Between a control panel and its clear 0.15 mm front film lies a layer that bonds the two, hides the panel's openings and leaves display and keys free. With x across and y up the panel, the film is 138 mm wide at y = −5 and 134 mm at y = −74, with corners of R2.5 above and R5 below, and has an 8 mm hole for a knob's shaft at (46.5, −57.5); film and layer together must fill a recess 0.3 mm deep. A 63 x 35 mm display glass centred at (0, −31) touches the layer from behind and shows a 58 x 30 mm picture, while four domed keys of 10 mm at x = −46, −26, −6 and 14, y = −62.5, press up against the film; 3,000 sets a year are wiped with water and ethanol.

The recess leaves 0.15 mm under the film, so the layer is PET with adhesive on both faces, 0.15 mm thick in all, adhesive included. It is cut on a steel-rule die, in the film's own outline and with the same 8 mm shaft hole, so that the two edges line up and lie flush.

The window is 60 x 32 mm with R2 corners. That leaves 1.5 mm of glass all round to stick to, and clears the picture by 1 mm at each side and by 0.6 mm at the corners. A window of the picture's own 58 x 30 mm would leave no play for laying, and its rounding would cover each of the picture's corners by 0.8 mm. Each key gets a 10 mm hole, so no adhesive touches its dome and the film above can flex.

The narrowest web, 6.5 mm, lies between the keys and the lower edge; 10 mm remain between neighbouring keys. The layer therefore stays in one piece when it is peeled and laid, and the bond runs unbroken round every opening.

CAD program (FreeCAD, mm):

```python
"""Overlay backing. The adhesive spacer under the film, which leaves window and keys free."""

import FreeCAD as App
import Part
from FreeCAD import Vector

overlay_top, overlay_bottom, overlay_t = (69, -5), (67, -74), 0.15
window, display_y = (60, 32), -31  # 1 mm wider than the picture at each side
key_d = 10
key_y = -62.5
keys = [(-46 + 20 * i, key_y) for i in range(4)]
knob_at = (46.5, -57.5)


def pad(size, z0, z1, at=(0, 0)):
    """A rounded rectangle (length, width, radius), extruded from z0 to z1."""
    length, width, radius = size
    corner = Vector(at[0] - length / 2, at[1] - width / 2, z0)
    box = Part.makeBox(length, width, z1 - z0, corner)
    upright = [e for e in box.Edges if abs(e.Length - (z1 - z0)) < 1e-6]
    return box.makeFillet(radius, upright)


def rounds(places, d, z0, z1):
    """Circles, extruded from z0 to z1: bosses or holes."""
    return [Part.makeCylinder(d / 2, z1 - z0, Vector(x, y, z0)) for x, y in places]


def make_overlay():
    """One closed film over keys and display."""
    (top_x, top_y), (low_x, low_y) = overlay_top, overlay_bottom
    points = [(-low_x, low_y), (low_x, low_y), (top_x, top_y), (-top_x, top_y)]
    outline = Part.makePolygon([Vector(x, y, 0) for x, y in points + points[:1]])
    overlay = Part.Face(outline).extrude(Vector(0, 0, overlay_t))
    for y, radius in ((low_y, 5), (top_y, 2.5)):
        corners = [
            e for e in overlay.Edges
            if abs(e.Length - overlay_t) < 1e-6 and abs(e.CenterOfMass.y - y) < 1e-6
        ]
        overlay = overlay.makeFillet(radius, corners)
    return overlay.cut(rounds([knob_at], 8, 0, overlay_t))


backing = make_overlay()
backing = backing.cut(pad((*window, 2), 0, overlay_t, at=(0, display_y)))
backing = backing.cut(rounds(keys, key_d, 0, overlay_t))

result = backing
Part.show(result)
```
